The forearm holds four motors and carries the wrist. Datum: the elbow axis and the robot's middle plane. The wrist's axis runs 150 mm above the elbow.

- Elbow reducer: 145 mm right, 280 mm across, pilot 130 mm, twelve M16 threads on a 236 mm circle, in threes 17° apart at front, top, rear and bottom. Its motor lies inside on the same axis: 180 mm square, 282 mm long, face 80 mm right, pilot 130 mm, four M12 on 200 mm.
- Rear: two 130 mm square motors, faces 190 mm back, 84 mm to each side and 49 mm above the wrist's axis, pilot 110 mm, four M8 on 145 mm, shafts forward.
- Front: a gear housing with a 304 mm rim, 590 mm ahead, 18 M10 on 282 mm. A 130 mm square motor on it reaches back inside to 335 mm ahead of the elbow. Its plugs go on from the left, 403 mm ahead.
- End stop: two lugs on the link arm pass 191 to 240 mm right, out to 260 mm from the elbow's axis. They meet two buffers on the forearm, 30 mm across and 20 mm high with M8 studs, 2° past the elbow's range of -100° to 144°.
- Fittings: M8 threads for the hose's guide rail (four on top, 315 mm above the elbow), its shelf (two, 160 mm right) and a clamp underneath (one). M6 threads for the sleeve round the nose (four, 581 mm ahead on a 328 mm seat) and for three lead clips.

The load is 500 kg, 1,330 mm ahead; elbow torque peaks at 25 kNm. Elbow and shoulder both lift its weight. 400 a year.

Weight decides the metal. The tube alone, 780 mm long with an 18 mm wall, is about 32 kg in aluminium and 86 kg in iron. A356 casts well round the cores that four motors need.

The body changes from a flat rear face for two motors to a round tube of 318 mm at the front. Just ahead of the elbow motor it is about 287 × 247 mm, and 18 mm of wall gives some 970 cm³, so the 25 kNm peak makes 26 MPa. The nose is bored to 244 mm, which lets the front motor in.

A 432 mm drum on the right meets the elbow reducer, and a 284 mm well behind it takes the elbow's motor. The M16 screws clamp 35 mm of metal; spot faces of 32 mm leave room for washers, since aluminium yields under bare heads.

Seats are machined from four sides.

The model, in CadQuery:

```python
"""Arm. A3 is the elbow's axis, and A4 to A6 are the wrist's; x points ahead, y to the left and z up."""

import math
import cadquery as cq


def pos(x, y, z=0):
    return cq.Location((x, y, z))


def along(z):
    return pos(0, 0, z)


def tilt(angle):
    return cq.Location((0, 0, 0), (1, 0, 0), angle)


def spin(angle):
    return cq.Location((0, 0, 0), (0, 0, 1), angle)


ARM_RISE = 150
RISE = along(ARM_RISE)
UP, DOWN = along(0), tilt(180)
FORE, AFT = cq.Location(cq.Plane.named("YZ")), cq.Location(cq.Plane((0, 0, 0), (0, 1, 0), (-1, 0, 0)))
RIGHT, LEFT = cq.Location(cq.Plane.named("XZ")), cq.Location(cq.Plane((0, 0, 0), (1, 0, 0), (0, 1, 0)))
LEAD_IN = 0.5
PITCH = {4: 0.7, 5: 0.8, 6: 1, 8: 1.25, 10: 1.5, 12: 1.75, 16: 2, 24: 3}
TAP_DRILL = {4: 3.3, 5: 4.2, 6: 5, 8: 6.8, 10: 8.5, 12: 10.2, 16: 14, 24: 21}
CLEARANCE = {4: 4.5, 5: 5.5, 6: 6.6, 8: 9, 10: 11, 12: 13.5, 16: 17.5, 24: 26}


def evenly(count, first=0):
    return [first + 360 * k / count for k in range(count)]


def polar(r, angle):
    return r * math.cos(math.radians(angle)), r * math.sin(math.radians(angle))


def circle_of(pcd, angles, at=UP, way=UP):
    return [at * pos(*polar(pcd / 2, a)) * way for a in angles]


def sides(corners):
    """The edges of a closed outline through corners (x, y), or (x, y, fillet); a negative fillet is a chamfer."""
    points, ends, edges = [cq.Vector(c[0], c[1], 0) for c in corners], [], []
    for k, (p, c) in enumerate(zip(points, corners)):
        come = (p - points[k - 1]).normalized()
        go = (points[(k + 1) % len(points)] - p).normalized()
        size = c[2] if len(c) > 2 else 0
        run = -size if size < 0 else size * math.tan(come.getAngle(go) / 2)
        ends.append((p - come * run, come if size > 0 else None, p + go * run))
    for (a, come, b), (c, _, _) in zip(ends, ends[1:] + ends[:1]):
        if (b - a).Length > 1e-6:
            edges.append(cq.Edge.makeLine(a, b) if come is None else cq.Edge.makeTangentArc(a, come, b))
        if (c - b).Length > 1e-6:
            edges.append(cq.Edge.makeLine(b, c))
    return edges


def outline(corners):
    return cq.Wire.assembleEdges(sides(corners))


def turn(profile, at=UP):
    """Revolves the corners (r, z) of an outline about the z of at."""
    face = cq.Face.makeFromWires(outline(profile))
    solid = cq.Solid.revolve(face, 360, cq.Vector(0, 0, 0), cq.Vector(0, 1, 0))
    return cq.Workplane(obj=solid.moved(at * RIGHT))


def slab(corners, z0, z1, at=UP, edge=0):
    """Extrudes an outline from z0 to z1; edge rounds the rim at z1."""
    face = cq.Face.makeFromWires(outline(corners).moved(along(z0)))
    body = cq.Workplane(obj=cq.Solid.extrudeLinear(face, cq.Vector(0, 0, z1 - z0)))
    if edge:
        body = body.edges(">Z").fillet(edge)
    return cq.Workplane(obj=body.val().moved(at))


def oblong(x0, x1, y0, y1, r=0):
    return [(x, y, r) for x, y in ((x0, y0), (x1, y0), (x1, y1), (x0, y1))]


def square(side, r=0):
    return oblong(-side / 2, side / 2, -side / 2, side / 2, r)


def disc(d, z0, z1, at=UP):
    """A cylinder at one place or at several."""
    one = cq.Workplane("XY", origin=(0, 0, z0)).circle(d / 2).extrude(z1 - z0).val()
    return cq.Workplane().newObject([one.moved(place) for place in (at if isinstance(at, list) else [at])])


def bore(d, depth, at):
    """A seat that goes into the face at `at` along its -z, with a lead-in."""
    r = d / 2
    return turn([(0, -depth), (r, -depth), (r, -LEAD_IN), (r + LEAD_IN, 0), (0, 0)], at)


def eased(rows, count):
    """Rows at even steps of their first size, on curves that pass through the given ones without overshooting."""
    rates = [[(v - u) / (b[0] - a[0]) for u, v in zip(a, b)] for a, b in zip(rows, rows[1:])]
    slopes = [rates[0], *([2 * p * q / (p + q) if p * q > 0 else 0 for p, q in zip(a, b)] for a, b in zip(rates, rates[1:])), rates[-1]]
    for i in range(count):
        x = rows[0][0] + (rows[-1][0] - rows[0][0]) * i / (count - 1)
        k = min(sum(r[0] <= x for r in rows), len(rows) - 1) - 1
        h = rows[k + 1][0] - rows[k][0]
        t = (x - rows[k][0]) / h
        yield [(1 + 2 * t) * (1 - t) ** 2 * a + t * (1 - t) ** 2 * h * p + t * t * (3 - 2 * t) * b + t * t * (t - 1) * h * q
               for a, b, p, q in zip(rows[k], rows[k + 1], slopes[k], slopes[k + 1])]


def flow(rows, wall=0, span=None, count=12):
    """Lofts a body along x through rows (x, y0, y1, z0, z1, corner radius).
    With wall: the room inside it, over span. A room's core has flat faces and bevelled corners."""
    if span:
        rows = [r for r in eased(rows, int(rows[-1][0] - rows[0][0]) + 1) if span[0] - 0.01 <= r[0] <= span[1] + 0.01]
    runs = [0]
    for a, b in zip(rows, rows[1:]):
        runs.append(runs[-1] + math.hypot(b[0] - a[0], b[4] - a[4]))
    sections = []
    for _, x, y0, y1, z0, z1, r in eased([(run, *row) for run, row in zip(runs, rows)], count):
        corners = oblong(y0 + wall, y1 - wall, z0 + wall, z1 - wall, max(r - wall, 8))
        if wall:
            points = [edge.positionAt(t) for edge in sides(corners) for t in ((0,) if edge.geomType() == "LINE" else (0, 1 / 3, 2 / 3))]
            wire = cq.Wire.makePolygon(points, close=True)
        else:
            wire = outline(corners)
        sections.append(wire.moved(FORE * along(x)))
    return cq.Workplane(obj=cq.Solid.makeLoft(sections, True))


def swell(outlines, at=UP, count=0):
    """Lofts a body along z through outlines, given by their z: straight from one to the next, or on a curve through count sections."""
    if count:
        rows = eased([(z, *(size for corner in corners for size in corner)) for z, corners in outlines.items()], count)
        outlines = {z: list(zip(sizes[::3], sizes[1::3], sizes[2::3])) for z, *sizes in rows}
    solid = cq.Solid.makeLoft([outline(corners).moved(along(z)) for z, corners in outlines.items()], True)
    return cq.Workplane(obj=solid.moved(at))


def drilled(places, d, depth, tap=0, tap_depth=0):
    """The cutters of holes that go in along the -z of their places."""
    mouth = [(d / 2, -tap_depth), (tap / 2, -tap_depth), (tap / 2, 0)] if tap else [(d / 2, 0)]
    profile = [(0, -depth - 0.3 * d), (d / 2, -depth), *mouth, (0, 0)]
    return [turn(profile, at).val() for at in places]


def tapped(places, m, tap_depth):
    return drilled(places, TAP_DRILL[m], math.ceil(tap_depth + 2.5 * PITCH[m]), m, tap_depth)


def on(frame, places):
    return [frame * at for at in places]


MAIN_MOTOR = dict(side=180, pcd=200)
WRIST_MOTOR = dict(pilot=110, pcd=145)
A3_UNIT = dict(pilot=130, case=326, carrier_bolts=(236, [a + b for a in evenly(4) for b in (-17, 0, 17)]), seat=-35)
A4_UNIT = dict(rim=304, case_bolts=(282, evenly(18, 10)))
RECESS = 7
SPOT = dict(washer=32, deep=3)  # under the heads of the carriers' bolts; on aluminium they have washers
A3_FACE = -145
A3_AT = pos(0, A3_FACE, 0) * RIGHT


def motor_bolts(motor, at):
    """On the seat, with z toward the motor."""
    return circle_of(motor["pcd"], evenly(4, 45), at, DOWN)


WRIST_PINION = dict(module=2.5, teeth=18)
A4_GEAR = dict(module=2.5, teeth=60)


def centres(a, b):
    return a["module"] * (a["teeth"] + b["teeth"]) / 2


A3_MOTOR_AT = pos(0, -80, 0) * RIGHT
ARM_REAR, ARM_NOSE = -190, 590
GEARBOX = dict(sunk=4)  # the gear housing
SHAFT_LINES = [FORE * pos(*polar(centres(WRIST_PINION, A4_GEAR), a)) for a in (30, 150)]  # A4, A5; z runs from A3
REAR_MOTORS_AT = [RISE * line * along(ARM_REAR) for line in SHAFT_LINES]
OIL_PLUG = dict(d=16, pitch=1.5, long=12)  # DIN 908


def plug_holes(places, depth):
    return drilled(places, OIL_PLUG["d"] - OIL_PLUG["pitch"], depth, OIL_PLUG["d"], OIL_PLUG["long"] + 4)


A3_STOP = dict(r=242, angle=15, thick=46, y=197)
ARM_ROWS = [(ARM_REAR + 12, -148, 148, 130, 270, 24), (-90, -146, 146, 120, 275, 40), (10, -143, 143, 98, 280, 58), (130, -143, 143, 48, 287, 92),
            (260, -150, 150, 6, 298, 138), (400, -158, 158, -8, 308, 155), (575, -159, 159, -9, 309, 156)]
ARM_WALL, ARM_ROOM, MOTOR_WELL = 18, 244, 284
A3_DRUM = dict(d=432, y=(-150, -48), wall=A3_FACE - A3_UNIT["seat"])
ARM_WEB = {20: (320, -120), 44: (384, -168), 85: (388, -188), 120: (325, -180), 141: (230, -150)}  # to the right: how far out, how low
SLEEVE = dict(slant=33, screw_at=581, seat=328)
SLEEVE_SCREWS = [FORE * spin(SLEEVE["slant"] + a) * pos(SLEEVE["seat"] / 2, 0, SLEEVE["screw_at"]) * FORE for a in (67, -73, 247, 107)]
A3_STOP_AT = RIGHT * spin(A3_STOP["angle"])
HORN_ROOT = {100: (190, 312, 76), 140: (196, 302, 56), 160: (208, 290, 34), 182: (223, 278, 22)}  # the blended root of the stop's horn, to the right: from and to which radius, half its width
A3_BUFFER = A3_STOP_AT * pos(A3_STOP["r"], A3_STOP["thick"] / 2, A3_STOP["y"]) * LEFT
A3_CARRIER_BOLTS = on(A3_AT, circle_of(*A3_UNIT["carrier_bolts"], along(A3_UNIT["seat"]), DOWN))
RAIL = dict(z=165, screws=[pos(x, s * y) for x, y in ((10, 34), (345, 46)) for s in (-1, 1)])
RAIL_PADS = on(RISE * along(RAIL["z"]), RAIL["screws"])
SHELF = dict(y=(-304, -160))
SHELF_SCREWS = [pos(x, SHELF["y"][1], 54) * RIGHT for x in (340, 446)]
UNDER_CLAMP = RISE * pos(412, -44, -164) * DOWN * spin(90)
ARM_POCKET = RISE * pos(486, -80, -137) * tilt(-30) * DOWN
ARM_WINDOW = RISE * pos(403, 158, 0) * LEFT  # for the A6 motor's leads
P_CLIP = dict(screw=pos(31, 0))
ARM_CLIPS = [pos(328, 14, -14) * DOWN * spin(180), *(pos(x, 151, 168) * LEFT * spin(-90) for x in (40, -100))]  # for the conduit's end; for the rear motors' leads
ARM_HOLES = (tapped(motor_bolts(MAIN_MOTOR, A3_MOTOR_AT), 12, 26) + [h for at in REAR_MOTORS_AT for h in tapped(motor_bolts(WRIST_MOTOR, at), 8, 21)]
             + tapped(circle_of(*A4_UNIT["case_bolts"], RISE * FORE * along(ARM_NOSE)), 10, 24) + tapped(on(RISE, SLEEVE_SCREWS), 6, 12)
             + tapped([A3_BUFFER], 8, A3_STOP["thick"] + 3) + tapped(RAIL_PADS, 8, 19)
             + tapped(on(RISE, SHELF_SCREWS), 8, 19) + tapped([UNDER_CLAMP], 8, 18) + tapped([at * P_CLIP["screw"] for at in ARM_CLIPS], 6, 13))
A3_CARRIER_HOLES = drilled(A3_CARRIER_BOLTS, CLEARANCE[16], 42)
ARM_PLUG_SUNK = 6
ARM_PLUGS = [pos(ARM_REAR + ARM_PLUG_SUNK, 0, z) * AFT for z in (182, 236)]
ARM_CLAMPING = drilled(circle_of(368, (170, 225, 280), RIGHT * along(-A3_DRUM["y"][0])), 13, 110) + plug_holes(ARM_PLUGS, 28)


def web(out, low):
    return [(0, 60, 20), (20, low, 40), (out - 176, low + 8, 150), (out + 20, 130, 30), (60, 190, 20)]


def horn(end):
    half = A3_STOP["thick"] / 2
    return [(-half, 96), (half, 96), (half, end, 8), (-half, end, 8)]


def arm_casting():
    r, y = A3_STOP["r"], A3_STOP["y"]
    drum_r, (back, front) = A3_DRUM["d"] / 2, A3_DRUM["y"]
    seat_r = SLEEVE["seat"] / 2
    nose = ARM_NOSE + GEARBOX["sunk"]
    arm = (
        flow(ARM_ROWS, count=24)
        .union(slab(oblong(-152, 152, 126, 273, 14), ARM_REAR, ARM_REAR + 26, FORE, edge=3))
        .union(turn([(0, 545), (160, 545), (seat_r, 562), (seat_r, nose), (0, nose)], RISE * FORE))
        .union(turn([(0, -front), (184, -front, -6), (drum_r, 122, 80), (drum_r, -back, -3), (0, -back)], RIGHT))
        .union(swell({z: web(*sizes) for z, sizes in ARM_WEB.items()}, RIGHT, count=12))
        .union(swell({r - 20: horn(y + 24), r + 20: horn(y + 24), r + 40: horn(y - 20), r + 92: horn(112)}, A3_STOP_AT * FORE))
        .union(swell({z: oblong(r0, r1, -w, w, 10) for z, (r0, r1, w) in HORN_ROOT.items()}, A3_STOP_AT, count=9))
        .union(slab(oblong(195, 246, -15, 15, 10), 95, 140, RIGHT * spin(-47), edge=4))  # for the zeroing gauge
    )
    for at in RAIL_PADS + on(RISE, SHELF_SCREWS) + [UNDER_CLAMP]:
        arm = arm.union(turn([(0, 0), (17, 0, -1.5), (23, -44), (0, -44)], at))
    for at in ARM_CLIPS:
        arm = arm.union(slab(oblong(-8, 42, -12, 12, 6), -22, 0, at, edge=2))
    # hollows
    arm = (
        arm.cut(flow(ARM_ROWS, ARM_WALL, (ARM_REAR + 30, 540), 9))
        .cut(slab([(168, 90), (296, 90), (258, -20, 100), (200, -128, 50), (112, -148, 8), (168, -50, 140)], 44, 104, RIGHT))  # down into the web
        .cut(slab(oblong(-17, 17, 100, 300), ARM_REAR - 10, ARM_REAR + ARM_PLUG_SUNK, FORE))  # between the motors' pads
        .cut(disc(ARM_ROOM, 520, ARM_NOSE + 10, RISE * FORE))
        .cut(bore(A4_UNIT["rim"], GEARBOX["sunk"], RISE * FORE * along(nose)))
        .union(slab([(-105, 118), (0, 185, 120), (105, 118)], -131, 131, RIGHT))  # the roof of the motor's well
        .cut(disc(MOTOR_WELL, -200, -A3_DRUM["wall"] - SPOT["deep"], RIGHT))
        .union(slab(square(MAIN_MOTOR["side"] + 4, 42), 0, 36, A3_MOTOR_AT))
        .cut(disc(A3_UNIT["case"] + 8, 0, 30, A3_AT))
        .cut(disc(A3_UNIT["pilot"], -80, 10, A3_AT))
    )
    for at in REAR_MOTORS_AT:
        arm = arm.cut(bore(WRIST_MOTOR["pilot"], RECESS, at * DOWN)).cut(disc(54, 0, 45, at))
    return (
        arm.cut(slab([(-34, 0, 6), (30, -40, 6), (30, 40, 6)], 10, -11, ARM_POCKET))
        .cut(slab(oblong(-50, 36, -42, 42, 24), -34, 20, ARM_WINDOW))
    )


result = (
    arm_casting()
    .cut(disc(SPOT["washer"], 0, SPOT["deep"], A3_CARRIER_BOLTS))
    .cut(cq.Workplane().newObject(ARM_HOLES + ARM_CLAMPING + A3_CARRIER_HOLES))
)
```
